On the crank of a hand brace, a wooden handle barrel turns freely, and one of these at each end stops it from sliding along the rod against a hand push of about 100 N. With the barrel's end face as datum, the barrel's flat end is 17 mm across, with a recess 14.5 mm wide and 4.5 mm deep round the rod; the rod is 11.11 mm across, straight for 7 mm outside the datum, and has a drilled dimple in its side, 2.5 mm wide and 0.95 mm deep at its point, 1.7 mm inside the datum. The rod is already bent, to 22 mm centreline radius, and plated when this part goes on over its end. It touches the hand in use, and 20,000 a year are needed.

It has to pass a bend and then grip a straight rod, so I want soft steel that can be closed in place: cold-headed C10C, zinc coated and painted, with the sleeve left bare of paint.

The visible ring is 18.5 mm across and 3.5 mm long, enough to cover the recess, with 1.5 mm round edges for the hand. Behind it a sleeve 4 mm long hides in the recess. The whole piece is 7.5 mm long. To pass the bend that length needs a bore of about 11.55 mm; the ring has 11.7 mm.

Crimping closes the sleeve onto the rod at 13.6 mm outside and sinks a nib into the dimple. The nib's side is roughly 1.2 mm², so 100 N gives about 80 MPa. The crimped hold still needs a pull test. The sleeve clears the recess by 0.45 mm all round, so the barrel turns freely.

The part in FreeCAD (millimetres):

```python
"""Collar, drawn as crimped. z = 0 is the ring's inner face, 0.3 mm outside the barrel's end face; +z points away from the barrel."""

from math import radians, tan

import FreeCAD as App
import Part
from FreeCAD import Vector

ROD_D = 11.112
DRILL_POINT = 118
COLLAR_D, COLLAR_L, COLLAR_EDGE_R = 18.5, 3.5, 1.5
COLLAR_BORE = 11.7  # wide enough to pass the bends
SLEEVE_D, SLEEVE_L, SLEEVE_BORE = 13.6, 4, ROD_D - 0.02  # the collar's end inside the handle, as crimped
DIMPLE_D, DIMPLE_DEPTH = 2.5, 0.2  # in the rod's side, where bending by the push on the brace's head doesn't stress it; the crimp sinks the sleeve into it


def point_length(d):
    return d / 2 / tan(radians(DRILL_POINT / 2))


def drilled(d, depth):
    """A blind hole along -z that ends in the drill's point."""
    bottom = Vector(0, 0, -depth)
    hole = Part.makeCylinder(d / 2, depth, bottom)
    point = Part.makeCone(d / 2, 0, point_length(d), bottom, Vector(0, 0, -1))
    return hole.fuse(point)


sleeve_d = SLEEVE_D
sleeve_bore = SLEEVE_BORE
crimped = True

collar = Part.makeCylinder(COLLAR_D / 2, COLLAR_L)
rims = [e for e in collar.Edges if isinstance(e.Curve, Part.Circle)]
collar = collar.makeFillet(COLLAR_EDGE_R, rims)
collar = collar.cut(Part.makeCylinder(COLLAR_BORE / 2, COLLAR_L + 2, Vector(0, 0, -1)))

sleeve = Part.makeCylinder(sleeve_d / 2, SLEEVE_L, Vector(0, 0, -SLEEVE_L))
sleeve = sleeve.cut(Part.makeCylinder(sleeve_bore / 2, SLEEVE_L + 2, Vector(0, 0, -SLEEVE_L - 1)))
collar = collar.fuse(sleeve)

if crimped:
    extra = 0.5  # the dimple starts this far out, clear of the round surfaces
    dimple = drilled(DIMPLE_D, DIMPLE_DEPTH + extra).rotated(Vector(0, 0, 0), Vector(1, 0, 0), -90)
    collar = collar.fuse(dimple.translated(Vector(0, ROD_D / 2 + extra, -SLEEVE_L / 2)))
    collar = collar.cut(dimple.translated(Vector(0, sleeve_d / 2 + extra, -SLEEVE_L / 2)))

result = collar
Part.show(result)
```
